- Closes the underside of a microscope stand's hollow base, which holds 12 V wiring, and carries the stand's four feet.
- Datum: optical axis, x to the rear; heights up from the base's rim.
- Rim outline: an arc through (-62, ±176) and (-102, 0), then straight lines through (104, ±138), (126, ±93) and (186, ±93). Corner radii are 25, 8, 30 and 26 mm. The opening lies 2.7 mm inside it.
- Bosses end at height 1 mm: M4 tapped at (-52, ±130) and (170, ±33), plain 5 mm ones over the feet at (-46, ±150) and (162, ±72).
- A 7 mm boss with a 3 mm spill drain ends at the same height at (-45, 0).
- A stop screw at (146, -16) can come down to height 2 mm.
- Rubber feet: 20 mm across, 3 mm high, bonded on.
- Load: 9 kg with the heaviest head, 88 N.
- Must come off for service. 3,000 a year.

The cover has to fill a large, odd outline and pass the feet's load into the base. A flat blank does both, so I laser cut it from 1 mm galvanised steel with no bends. At 3,000 a year that needs no press tool, and the zinc stands up to drained spills.

The sheet needs little stiffness, because a boss stands over each foot. Even if one foot took all 88 N, its 5 mm boss would press with 88 / 19.6 = 4.5 MPa. One millimetre also fills the step between bosses and rim, so the underside ends flush. The stop screw can come within 1 mm of the inner face, which rules out ribs pressed inward there.

The edge is 3.5 mm inside the rim's outline, leaving about 0.8 mm to the wall. Four 4.5 mm holes take M4 button screws, whose 2.2 mm heads stay clear of the bench on 3 mm feet. The drain's hole is 5 mm, 1 mm clear of the 3 mm bore all round, so liquid can drop through clear of the sheet's edge.

The model, in FreeCAD:

```python
"""Bottom cover."""

import math
import FreeCAD as App
import Part
from FreeCAD import Vector

SIDES = (1, -1)
CLEAR = {3: 3.4, 4: 4.5, 5: 5.5}
base_wall = 3
base_rear = 186
foot_plan = (-102, (-62, 176, 25), (104, 138, 8), (126, 93, 30), (base_rear, 93, 26))
drain_x = -45
drain_d = 3
cover_t = 1
cover_screws = [(x, s * y) for x, y in ((-52, 130), (170, 33)) for s in SIDES]


def base_outline(plan, inset=0):
    apex, *corners = plan
    half = [Vector(x, y, 0) for x, y, r in corners]
    other = [Vector(p.x, -p.y, 0) for p in reversed(half)]
    sides = Part.makePolygon(half + other).Edges
    front = Part.Arc(other[-1], Vector(apex, 0, 0), half[0]).toShape()
    blank = Part.Face(Part.Wire(sides + [front])).extrude(Vector(0, 0, 10))
    # round the upright edges, then take the outline from the underside
    for x, y, r in corners:
        edges = [e for e in blank.Edges
                 if math.hypot(e.CenterOfMass.x - x, abs(e.CenterOfMass.y) - y) < 0.1]
        blank = blank.makeFillet(r, edges)
    bottom = [f for f in blank.Faces if f.BoundBox.ZMax < 0.1][0]
    face = Part.Face(bottom.OuterWire)
    if inset:
        face = face.makeOffset2D(-inset)
    return face


cover = base_outline(foot_plan, base_wall + 0.5).extrude(Vector(0, 0, cover_t))
holes = [Part.makeCylinder(CLEAR[4] / 2, cover_t, Vector(x, y, 0)) for x, y in cover_screws]
holes.append(Part.makeCylinder(drain_d / 2 + 1, cover_t, Vector(drain_x, 0, 0)))

result = cover.cut(holes)
Part.show(result)
```
